This member ties the two side beams of a cargo drone together and carries the load hung under the frame. Measure from its middle.

- The beams' inner faces are 366 mm apart. Two M6 screws come through each beam wall, 18 mm above and below mid-height.
- An M10 rod passes vertically through the middle, and M6 bolts pass vertically 100 mm to either side.
- A battery connector's bracket hangs underneath on two M5 screws, 27 mm to either side. The connector's two 11 mm leads pass forward through the member at mid-height, 21 mm to either side, and its 3 mm data lead 71 mm to the right.
- The beams slope 8.5° to this member, fore and aft. Cables run along each beam, within 20 mm of its inner face and 11 mm of the beam's mid-height.
- More cables cross underneath, so the height is at most 52 mm. A battery leaves 18 mm ahead of the middle; the connector and its bracket leave 10 mm behind it.
- Worst load: 4 kN down on the middle rod in a hard landing.
- Outdoor use; 200 a year. Every gram counts.

With 4 kN at mid-span, the member bends with 4,000 × 366 / 4 = 366 N m. I mill it from 7075 plate, 50 mm high and 20 mm thick, and open it into a ladder: six windows 30 mm high leave a 10 mm chord above and below. The chords' middles are 40 mm apart, so each carries 9.2 kN. At the 11 mm rod hole the web is solid over its height, with 9 mm of thickness left: 366,000 / (9 × 50² / 6) = 98 MPa. The ladder has no diagonals, so its chords bend too. Even if the thin webs and the beam walls gave no help, each chord would carry 1,000 N on a lever of 73 mm, from the outer bolt's web to the beam: 73,000 / (20 × 10² / 6) = 219 MPa. That is under half of the 460 MPa or so at which 7075-T6 yields.

Solid webs stay where bolts pass: 22 mm wide at the middle and 20 mm at the outer bolts. The bracket's M5 threads use the full 10 mm of the lower chord. The windows also let the connector's leads through.

Each end has a notch 22 mm deep and 25 mm high for the cables. The lugs left above and below it take the M6 threads, 18 mm deep. On their slope the cables reach 11 / cos 8.5° + 10 × tan 8.5° = 12.6 mm from mid-height at the member's faces, where a sharp-edged notch would give them 12.5 mm and bite into them. So the notch's edges have a 6 mm radius on both faces, which leaves the cables 18.5 × cos 8.5° - 4 × sin 8.5° - 17 = 0.7 mm. The radius runs on round the notch's inner end and leaves the 7 mm web there 1 mm wide at the faces; the chords' 219 MPa doesn't count on that web. In flight the cables would still shake against the metal and chafe, so after anodising the notch's top and bottom, radii included, are lined with 0.5 mm polyethylene tape, which leaves 0.2 mm. Windows and notches bring the mass from about 1.0 kg to 0.6 kg. Bare 7075 corrodes outdoors, so the finished part is anodised.

The part in CadQuery (millimetres):

```python
"""Cross member. Ties the beams together, and carries the rack and a pack's socket"""

import cadquery as cq

SIDES = (-1, 1)  # right, left
CLEAR = {3: 3.4, 4: 4.5, 5: 5.5, 6: 6.6, 8: 9, 10: 11}  # clearance holes
TAPPED = {5: 14, 6: 18}  # depth of blind tapped holes
BEAM_Y = 198
BEAM_W = 30
CROSS_T, CROSS_H, CROSS_SCREWS, CROSS_NOTCH = 20, 50, 18, (22, 25)
CROSS_WINDOWS = [(side * y, width) for side in SIDES for y, width in ((28, 34), (71, 38), (132, 44))]  # y, width
CROSS_WINDOW_H = 30
NOTCH_EDGE = 6  # radius on the notches' edges, as the cables slope through them
CROSS_L = 2 * BEAM_Y - BEAM_W
SEAT_SCREWS = 27
HANGER_Y = 100


def window(y, width, height, radius):
    """A block with rounded corners, to cut through the member's thickness."""
    return cq.Workplane("YZ", origin=(0, y, 0)).box(width, height, CROSS_T).edges("|X").fillet(radius)


def upright_holes(ys, d, depth):
    """Round holes from the member's underside up."""
    return cq.Workplane("XY", origin=(0, 0, -CROSS_H / 2)).pushPoints([(0, y) for y in ys]).circle(d / 2).extrude(depth)


member = cq.Workplane("YZ").box(CROSS_L, CROSS_H, CROSS_T)
for y, width in CROSS_WINDOWS:
    member = member.cut(window(y, width, CROSS_WINDOW_H, 8))
for side in SIDES:
    member = member.cut(window(side * CROSS_L / 2, 2 * CROSS_NOTCH[0], CROSS_NOTCH[1], 7))  # the harness runs along the beams

member = member.cut(upright_holes([0], CLEAR[10], CROSS_H))
member = member.cut(upright_holes([side * HANGER_Y for side in SIDES], CLEAR[6], CROSS_H))
member = member.cut(upright_holes([side * SEAT_SCREWS for side in SIDES], 5, CROSS_H / 2))
for side in SIDES:
    member = member.cut(
        cq.Workplane("XZ", origin=(0, side * CROSS_L / 2, 0))
        .pushPoints([(0, z * CROSS_SCREWS) for z in SIDES])
        .circle(6 / 2)
        .extrude(side * TAPPED[6])
    )

member = (
    member.edges("|Y")
    .filter(lambda e: abs(abs(e.Center().z) - CROSS_NOTCH[1] / 2) < 0.01)
    .fillet(NOTCH_EDGE)  # runs on round the inner end; 0.5 mm tape then lines top and bottom
)

result = member
```
